- We need 4,500 small two-pole terminal blocks a year, three for each transformer. They take the functional earth, screen and temperature-sensor wires, which belong in pairs.
- Mounting: a 3 mm steel lip, its edge 12.5 mm below the shelf it is folded from. Windows 5.5 mm wide at 7.5 mm pitch reach 6.5 mm down and 7.5 mm back from the lip's front face. Three blocks share 67.5 mm of lip. They are pushed on from above.
- Inside each pole: a steel cage 6 x 5.5 x 11 mm (front to back, across, high), inserted from below and closed in by a welded plug. Its M3 screw has a 5.5 mm head. The open clamp rises 15.6 mm above the contact bar.
- Wire: up to 3.0 mm across, from the front. Screwdriver: 0.6 x 3.5 mm, from above.
- A solder tag leaves each pole straight down, 14 mm ahead of the lip's face, and is soldered below the block.
- Each pole carries a marker.

Small wires allow a narrow block, so the poles take the lip's own 7.5 mm pitch. Each pole then has a window behind it, and the block is 15 mm wide.

It is moulded in flame-retardant PA6, with a slide for the mouths. The room for screw and cage is 5.7 mm wide at its top, which leaves 1.8 mm between poles there and outer walls of about 0.6 mm.

- **Mouth:** it narrows from 4.4 to 3.4 mm and guides a 3.0 mm wire into the cage.
- **Screw hole 3.8 mm:** it lets the 3.5 mm blade in and keeps the 5.5 mm head from coming out.
- **Underside:** open under each pole, so the cage goes in and the tag comes straight out.
- **Rear shoulder, 5 mm lower than the top:** it holds the marker slots, which also hollow out a wall 5.5 mm thick.
- **Hooks:** in each window a stiff jaw takes the lip, and a separate springy catch snaps under its edge.

The part in CadQuery (millimetres):

```python
"""Signal housing."""

from math import radians, tan
import cadquery as cq

DRAFT = 0.5
LEAN = tan(radians(DRAFT))
SHEET = 3
WINDOW_PITCH = 7.5
LIP_H, WINDOW_L, WINDOW_D = 12.5, 7.5, 6.5  # the windows run right through the bend


class SMALL:
    pitch, depth, top, shoulder, floor, sill = 7.5, 16.5, 17.5, 12.5, 0, -1.2
    mouth, axis, hole, pad, marker = (4.4, 7.5), 9, 3.8, 5.5, (2.8, 2, 5)
    cage, roof, width, plate = (6, 5.5, 11), 3, 3.4, 0.6
    shank, head, travel = 8, (5.5, 2), 4.3


BAR_T = 1.2
BACK, BASE, BASE_SLOPE = 0.3, -13, tan(radians(6.5))
NOSE_X = 34.5
SHOULDER_X, PAD_H, GROOVE_W, GROOVE_D = 5, 0.6, 1.2, 1
HOOK_W, HOOK_TOP, JAW_W, JAW_GAP, ENTRY = 5.3, 2.5, 2.4, 1, 0.6
CATCH_T, BARB, BARB_L = 1.6, 0.8, 3.5
PLAY, SLACK = 0.1, 0.3  # room for a moulded and for a cut size
SKIN = 2
SILL = 1.8
SNAP_ROOM = 0.2  # a barb passes its edge by so much
LATCH_Z = -LIP_H - SNAP_ROOM


def base(x):
    """Height of a terminal's sloping underside."""
    return BASE - BASE_SLOPE * x


def window(t):
    """Width and height of a cage's window: bar, conductor and pressure plate."""
    return t.width + 2 * PLAY, BAR_T + t.travel + t.plate + PLAY


def cage_top(t):
    return t.floor - BAR_T + window(t)[1] + t.roof


def plate_height(t):
    return 2 * t.plate + t.shank + t.head[1] + PLAY


def plate_top(t):
    return t.floor + t.travel + plate_height(t)


def throat(t):
    """Where the funnel ends, at the front of the pressure plate."""
    return t.axis + t.cage[0] / 2 + 2 * t.plate + PLAY


def poles(t, count):
    return [(k + 0.5) * t.pitch for k in range(count)]


def pocket(t):
    """Length and width of a cage's pocket at its ceiling."""
    return t.cage[0] + SLACK + PLAY, t.cage[1] + 2 * PLAY


def chamber(t):
    """The room in one pole, open below: for the cage, the screw with its pressure plate, and the bar."""
    length, width = pocket(t)
    rooms = [(t.axis - length / 2, t.axis + length / 2, width, cage_top(t)),
             (t.axis - t.head[0] / 2 - PLAY, throat(t), t.head[0] + 2 * PLAY, plate_top(t)),
             (BACK + SKIN, t.depth - SILL, t.mouth[0], t.floor + PLAY)]
    low = base(NOSE_X)
    room = cq.Workplane("XY", origin=(0, 0, low))
    for x0, x1, across, ceiling in rooms:
        height = ceiling - low
        spread = 2 * LEAN * height
        room = (room.moveTo((x0 + x1) / 2, 0)
                .rect(x1 - x0 + spread, across + spread)
                .extrude(height, taper=DRAFT))
    return room


def mouth(t):
    """The funnel ends narrower than the cage's window, on the rounded bends of bar and pressure plate."""
    inner_h = t.travel + 2 * PLAY
    return (cq.Workplane("YZ", origin=(t.depth, 0, 0))
            .moveTo(0, t.sill + t.mouth[1] / 2).rect(*t.mouth)
            .workplane(offset=throat(t) - t.depth)
            .moveTo(0, t.floor + inner_h / 2).rect(t.width, inner_h)
            .loft(ruled=True))


def hooks(t, count):
    """Middles of the windows behind a housing."""
    return [(k + 0.5) * WINDOW_PITCH for k in range(int(count * t.pitch // WINDOW_PITCH))]


def hook_slits():
    """One slit grips the lip and sits on the window's sill, the other parts the catch from the jaw."""
    jaw = JAW_W - HOOK_W / 2
    grip = (cq.Workplane("XZ", origin=(0, -HOOK_W / 2, 0))
            .polyline([(0, -WINDOW_D), (-SHEET, -WINDOW_D), (-SHEET - PLAY / 2, LATCH_Z + ENTRY),
                       (-SHEET - ENTRY, LATCH_Z), (ENTRY, LATCH_Z), (PLAY / 2, LATCH_Z + ENTRY)])
            .close().extrude(-(JAW_W + JAW_GAP / 2)))
    gap = (cq.Workplane("YZ", origin=(-WINDOW_L, 0, 0))
           .polyline([(jaw - PLAY, LATCH_Z), (jaw + JAW_GAP + PLAY, LATCH_Z), (jaw + JAW_GAP, 0), (jaw, 0)])
           .close().extrude(WINDOW_L - SHEET))
    return grip.union(gap)


def hook():
    """A stiff jaw goes down behind the bracket's lip; a springy catch beside it snaps under the lip."""
    rear, catch = -SHEET - PLAY - CATCH_T, HOOK_W - JAW_W - JAW_GAP - PLAY
    finger = cq.Workplane("XY", origin=(0, 0, LATCH_Z))
    for x0, x1, width in ((SLACK - WINDOW_L, SKIN / 2, JAW_W + 2 * PLAY), (rear, rear + CATCH_T, HOOK_W)):
        finger = (finger.moveTo((x0 + x1) / 2, (width - HOOK_W) / 2)
                  .rect(x1 - x0, width)
                  .extrude(HOOK_TOP - LATCH_Z, taper=DRAFT))
    barb = (cq.Workplane("XZ", origin=(0, HOOK_W / 2, LATCH_Z))
            .polyline([(rear, 0), (rear, -BARB_L), (rear + CATCH_T / 2, -BARB_L),
                       (BARB - SHEET, -BARB), (BARB - SHEET, 0)])
            .close().extrude(catch))
    return finger.cut(hook_slits()).union(barb)


t = SMALL
count = 2

width, low = count * t.pitch, base(NOSE_X)
row = poles(t, count)

block = (cq.Workplane("XY", origin=((BACK + t.depth) / 2, width / 2, low))
         .rect(t.depth - BACK, width)
         .extrude(t.top - low, taper=DRAFT))

# bevelled front edge, low rear shoulder and sloping underside
block = block.cut(
    cq.Workplane("XZ")
    .polyline([(t.depth, t.top - SKIN), (t.depth, t.top), (t.depth - SKIN, t.top)]).close()
    .polyline([(0, t.shoulder), (SHOULDER_X - PLAY, t.shoulder), (SHOULDER_X, t.top), (0, t.top)]).close()
    .polyline([(0, BASE), (NOSE_X, low), (0, low)]).close()
    .extrude(width, both=True)
)

# raised pads round the screwdriver holes, parted by grooves
block = block.union(
    cq.Workplane("XY", origin=(t.axis, width / 2, t.top))
    .box(t.pad, width - GROOVE_W, PAD_H, centered=(True, True, False))
)
block = block.cut(
    cq.Workplane("XY", origin=(t.axis, width / 2, t.top - GROOVE_D))
    .rarray(t.pad, (width - GROOVE_W / 3) / count, 1, count + 1)
    .rect(t.pad, GROOVE_W)
    .extrude(2 * GROOVE_D)
)

finger = hook()
for y in hooks(t, count):
    block = block.union(finger.translate((0, y, 0)))

# marker slots
slot_depth = t.shoulder - t.floor - SKIN
slot = (cq.Workplane("XY", origin=(t.marker[0], 0, t.shoulder))
        .rect(*t.marker[1:])
        .workplane(offset=-slot_depth)
        .rect(*(size - 2 * LEAN * slot_depth for size in t.marker[1:]))
        .loft(ruled=True))

room, funnel = chamber(t), mouth(t)
for y in row:
    for tool in (slot, room, funnel):
        block = block.cut(tool.translate((0, y, 0)))

# screwdriver holes
block = block.cut(
    cq.Workplane("XY", origin=(0, 0, t.top + PAD_H))
    .pushPoints([(t.axis, y) for y in row])
    .circle(t.hole / 2)
    .extrude(-3 * SKIN)
)

result = block
```
